This cover closes the top of a cargo drone. Below it are charging sockets, radios and satellite receivers, so it comes off by hand before every charge and must let radio signals through. The receivers need a clear view of the sky.

Datum is the centre of a flat oval ledge on the drone's back. The ledge runs from half widths of 165 × 318 mm (side × end) to 215 × 415 mm. A gasket on it holds the cover 2 mm up; it lies between 184 × 355 and 202 × 390 mm. Four M5 thumb screws, at ±145 mm across and ±245 mm along, go into the ledge.

Aerials on the centre line, at ±165 and ±225 mm, rise 15 mm above the ledge. The cover may stand up to 100 mm high. Rain, sun and rotor wash are its daily weather; 20 a year are needed.

Radio rules out metal. ABS lets the signals pass, forms readily and takes paint. For 20 a year, a 3 mm sheet drawn over one simple tool suits a cover this large.

A flat flange covers the gasket with 6 mm to spare at the sides, reaching 208 × 401 mm. It has four 5.5 mm holes for the thumb screws. Inside it the sheet rises into a domed crown, 68 mm high, which sheds water and stiffens the thin wall.

The crown leans 70 mm toward the nose, which makes the tail side the lower one. There, over the aerial at 225 mm, about 19 mm of air remains. Even with the lean, no face is steeper than about 48°, so the cover lifts straight off its tool. The wall is 2.8 mm at flange and top, and slightly thinner on the crown's sides, where the sheet stretches. A router trims the flange.

The part in build123d (millimetres):

```python
"""Hatch."""

from functools import cache
from build123d import *

BODY_A, BODY_B = 425, 820  # half width and half length at the shoulder
OVAL = BODY_B / BODY_A
DOME_WALL = 2.8
HATCH_A, HATCH_DOME_A, HATCH_H, HATCH_LEAN = 208, 176, 68, 70  # the crown leans toward the nose
HATCH_SCREW_AT = (145, 245)
CLEAR = {3: 3.2, 4: 4.5, 5: 5.5, 6: 6.6, 8: 9, 10: 11}
CORNERS = ((1, 1), (-1, 1), (-1, -1), (1, -1))


def four(x, y):
    return [(i * x, j * y) for i, j in CORNERS]


HATCH_SCREWS = four(*HATCH_SCREW_AT)


def drawn_out(solid, stretch, lean=0):
    """Stretches a round body along y into an oval one; with lean it shifts toward the nose as it rises."""
    return solid.transform_geometry(Matrix([[1, 0, 0, 0], [0, stretch, -lean, 0], [0, 0, 1, 0], [0, 0, 0, 1]]))


def hatch_body(grown=0):
    """The crown of the hatch, from z = 0."""
    half = HATCH_DOME_A + grown
    with BuildSketch() as section:
        with BuildLine():
            Polyline((0, HATCH_H), (0, 0), (half, 0))
            TangentArc((0, HATCH_H), (half, 0), tangent=(1, 0))
        make_face()
    round_crown = Solid.revolve(Plane.XZ * section.face(), 360, Axis.Z)
    return drawn_out(round_crown, (HATCH_DOME_A * OVAL + grown) / half, HATCH_LEAN / HATCH_H)


@cache
def make_hatch():
    """Comes off by hand for charging. z = 0 is the flange's underside, 2 above the ledge; the nose points to -y."""
    with BuildPart() as hatch:
        with BuildSketch():
            Ellipse(HATCH_A, HATCH_A * OVAL)
            with Locations(*HATCH_SCREWS):
                Circle(CLEAR[5] / 2, mode=Mode.SUBTRACT)
        extrude(amount=DOME_WALL)
        with Locations((0, 0, DOME_WALL)):
            add(hatch_body(DOME_WALL / 3))
        add(hatch_body(), mode=Mode.SUBTRACT)
    return hatch.part


result = make_hatch()
```
